Under each motor sits a cast head, open below; this closes it. Origin: rotor axis at the arm's centre line, x outward, z up.

The head's rim is at z 27 up to x -4, climbs to z 36 at x 16, then stays level. At z 36 its faceted outline reaches 91 mm at 0°, 89 at 36°, 83 at 65°, 80 at 90°, 81 at 115°, 87 at 142° and 76 at 180°, the same on both sides; these faces spread downward by 3°. At ±65° the head has solid caps, 51 mm wide, that reach 94 mm and end below at z 36. M4 threads point down at (-29, ±60, 27) and (58, ±40, 36). The arm's neck, 80 mm wide, enters from -x with its underside at z -14. On two of the four arms a 12 mm hose passes below it at z -28 and turns down near x -70, a nozzle's lead comes down near x -60, and that 0.5 kg spray nozzle hangs on the axis by two 3.5 mm screws at y ±9.5, its round top 34 mm across.

Pods get knocked on their flanks at about 65°. The rotor shakes everything at 30 and 60 Hz. Rain must drain. 12,000 a year, one version.

A deep tub in PA6-GF30 suits 12,000 a year, with a 2.2 mm wall and drafted sides so that it leaves the mould downward. Its rim follows the head's stepped edge. At z 36 it stands 0.6 mm proud, which hides small mismatches; at z 27, where the head is wider and the tub narrower, it lies 0.2 mm inside, so there they show.

The floor lies at z -42, below the hose. An opening at the back takes the neck's full width and narrows to about 50 mm under it for hose and lead. It runs on through the floor, which is cut back to x -50 there, so that both can pass down to the nozzle.

The nozzle hangs from a thin floor that the rotor shakes, so I stiffen that. A ring rib of 17 mm radius stands over the rim of the nozzle's top, and five ribs, 14 mm high, run from it to the walls. Whether that keeps the nozzle clear of 30 and 60 Hz is to be tested. Unbroken, the ribs would hold back up to 14 mm of water everywhere but at the rear, where the floor is cut back. So each of the four other pockets between them has a 5 mm drain hole in its floor. The ring could drain through its open screw holes on the two arms without a nozzle, but on the others the nozzle's top shuts any hole inside it. So the ring has a 5 mm gap at the back, down to the floor, which lets its water out to the rear.

The M4 screws go up through 12 mm columns with 8.2 mm wells and clamp 3 mm of plastic close to the rim. Hollow bumpers at ±65° stand about 11 mm proud and take the knocks.

The model, in CadQuery:

```python
"""Pod cover."""

import math
import cadquery as cq

SIDES = (-1, 1)
POD_TOP = 68
POD_CREASE = 36
POD_BOTTOM = -42
TUB_DRAFT = 2
POD_FACETS = [(0, 76, 91, 61), (36, 76, 89, 62), (65, 76, 83, 59), (90, 75, 80, 55), (115, 72, 81, 57), (142, 62, 87, 66), (180, 54, 76, 70)]
POD_SEAM = [(-4, 27), (16, POD_CREASE)]  # it steps up toward the tip
BUMPER_AT, BUMPER = 65, [(-24, 30, 63, 22, 1, 17), (6, 30, 93, 25, 1, 17), (50, 30, 94.5, 26.5, 1, 17)]
NECK_W = 80
NECK_SEAM = -14
POD_WALL = 2.2
POD_RIB_H = 14
POD_SCREWS = [(x, y * s, z) for (x, y), (_, z) in zip(((-29, 60), (58, 40)), POD_SEAM) for s in SIDES]
ESC_ENDS = (-160, -50)
STALK_SCREWS = [(0, 9.5 * s) for s in SIDES]
POD_DRAINS = [(x, y * s) for x, y in ((28, 28), (-18, 36)) for s in SIDES]  # one in each pocket that the ribs close off


def tan(degrees):
    return math.tan(math.radians(degrees))


def level(z, up=1):
    return cq.Plane(cq.Vector(0, 0, z), cq.Vector(1, 0, 0), cq.Vector(0, 0, up))


def mirrored(half):
    """The corners of an outline that is symmetric about its u axis."""
    return [*half, *((u, -v) for u, v in half[::-1])]


def crosswise(side, half=150):
    """A side view of (x, z), drawn out to both sides."""
    return cq.Workplane("XZ").polyline(side).close().extrude(half, both=True)


def lengthwise(half, x0, x1):
    """One half of a symmetric section of (y, z), drawn out along x."""
    section = [*half, *((-y, z) for y, z in half[::-1])]
    return cq.Workplane("YZ", origin=(x0, 0, 0)).polyline(section).close().extrude(x1 - x0)


def peg(at, d, length, draft=0):
    """A round boss or hole, downward, that narrows by its draft along its length."""
    at, down = cq.Vector(*at), cq.Vector(0, 0, -1)
    if draft:
        return cq.Workplane(obj=cq.Solid.makeCone(d / 2, d / 2 - length * tan(draft), length, at, down))
    return cq.Workplane(obj=cq.Solid.makeCylinder(d / 2, length, at, down))


def facets(rows):
    """The planes, facing out, of a body lofted through eight-cornered rows."""
    rings = [[cq.Vector(x, y, z) for x, y in mirrored([(x1, w - b), (x1 - b, w), (x0 + a, w), (x0, w - a)])] for z, x0, x1, w, a, b in rows]
    sides = []
    for low, high in zip(rings, rings[1:]):
        for k in range(8):
            along = low[k] - low[k - 1]
            sides.append(cq.Plane(low[k], along, along.cross(high[k] - low[k])))
    return [level(rows[0][0], -1), *sides, level(rows[-1][0])]


def faceted(planes, r, inset=0):
    """The body inside these planes with its edges rounded to r, less a wall of inset."""
    core = cq.Workplane("XY").box(3000, 3000, 3000)
    for plane in planes:
        core = core.cut(cq.Workplane(plane).workplane(offset=-r).rect(9000, 9000).extrude(9000))
    # the outer shell of the thickened core bounds the rounded body
    shells = core.solids().val().shell([], r - inset).Shells()
    return cq.Workplane(obj=cq.Solid.makeSolid(max(shells, key=lambda s: s.Area())))


def facet(bearing, low, high):
    """The plane, facing out, through a lower and a higher (reach, z)."""
    c, s = math.cos(math.radians(bearing)), math.sin(math.radians(bearing))
    out, up = high[1] - low[1], low[0] - high[0]
    return cq.Plane(cq.Vector(low[0] * c, low[0] * s, low[1]), cq.Vector(-s, c, 0), cq.Vector(out * c, out * s, up))


ALL_FACETS = POD_FACETS + [(-bearing, *reach) for bearing, *reach in POD_FACETS[1:-1]]


def beyond_seam(z):
    """All between the seam of mount and cover and this height."""
    return crosswise([(-150, z), (-150, POD_SEAM[0][1]), *POD_SEAM, (150, POD_CREASE), (150, z)])


def tub_skin(inset):
    sides = []
    for bearing, _, reach, floor in ALL_FACETS:
        knee = (reach + 0.6 - POD_CREASE * tan(TUB_DRAFT), 0)
        sides.append(facet(bearing, knee, (reach + 0.6, POD_CREASE)))
        sides.append(facet(bearing, (floor, POD_BOTTOM), knee))
    skin = faceted([level(POD_BOTTOM, -1), level(POD_TOP), *sides], 10, inset)
    bumper = faceted(facets(BUMPER), 4, inset)
    for s in SIDES:
        skin = skin.union(bumper.rotate((0, 0, 0), (0, 0, 1), s * BUMPER_AT))
    return skin


def tub_notch():
    """For the neck's walls, and below them for hose and lead."""
    w = NECK_W / 2
    z = NECK_SEAM - 0.3
    return (
        lengthwise([(24, POD_BOTTOM - 1), (25.5, z), (w, z), (w + 2, POD_CREASE)], -90, ESC_ENDS[1])
        .edges("|X")
        .edges(cq.selectors.BoxSelector((-90, -30, z - 1), (ESC_ENDS[1], 30, z + 1)))
        .fillet(2)
    )


def make_pod_cover():
    floor = POD_BOTTOM + POD_WALL
    rib = [(1.9, floor - 0.3), (0.9, floor + 0.7), (0.7, floor + POD_RIB_H)]

    room = tub_skin(POD_WALL)
    for p in POD_SCREWS:
        room = room.cut(peg(p, 12, p[2] - POD_BOTTOM, -0.6))

    def at_boss_foot(e):
        if e.geomType() == "LINE" or e.BoundingBox().zmax >= 0:
            return False
        middle = e.positionAt(0.5)
        return any(math.dist((middle.x, middle.y), p[:2]) < 7 for p in POD_SCREWS)

    room = room.edges().filter(at_boss_foot).chamfer(0.8)

    ring = [*((17 + u, z) for u, z in rib), *((17 - u, z) for u, z in rib[::-1])]
    cover = cq.Workplane("XZ").polyline(ring).close().revolve(360, (0, 0, 0), (0, 1, 0))
    cover = cover.cut(lengthwise([(2.5, floor - 1), (2.8, floor + POD_RIB_H + 1)], -20, -14))  # the ring drains to the rear: the nozzle's top shuts the floor inside it
    for bearing in (0, -90, 90, -142, 142):
        cover = cover.union(lengthwise(rib, 17, 90).translate((0, 0, -0.1)).rotate((0, 0, 0), (0, 0, 1), bearing))
    cover = cover.intersect(tub_skin(1))
    cover = cover.union(tub_skin(0).cut(room))
    cover = cover.cut(beyond_seam(80)).cut(tub_notch())
    for x, y, z in POD_SCREWS:
        cover = cover.cut(peg((x, y, z), 4.5, 3))
        cover = cover.cut(peg((x, y, z - 3), 8.2, z - POD_BOTTOM, -0.6))
    for x, y in STALK_SCREWS:
        cover = cover.cut(peg((x, y, floor), 4, POD_WALL))
    for x, y in POD_DRAINS:
        cover = cover.cut(peg((x, y, floor), 5, POD_WALL))
    return cover


result = make_pod_cover()
```
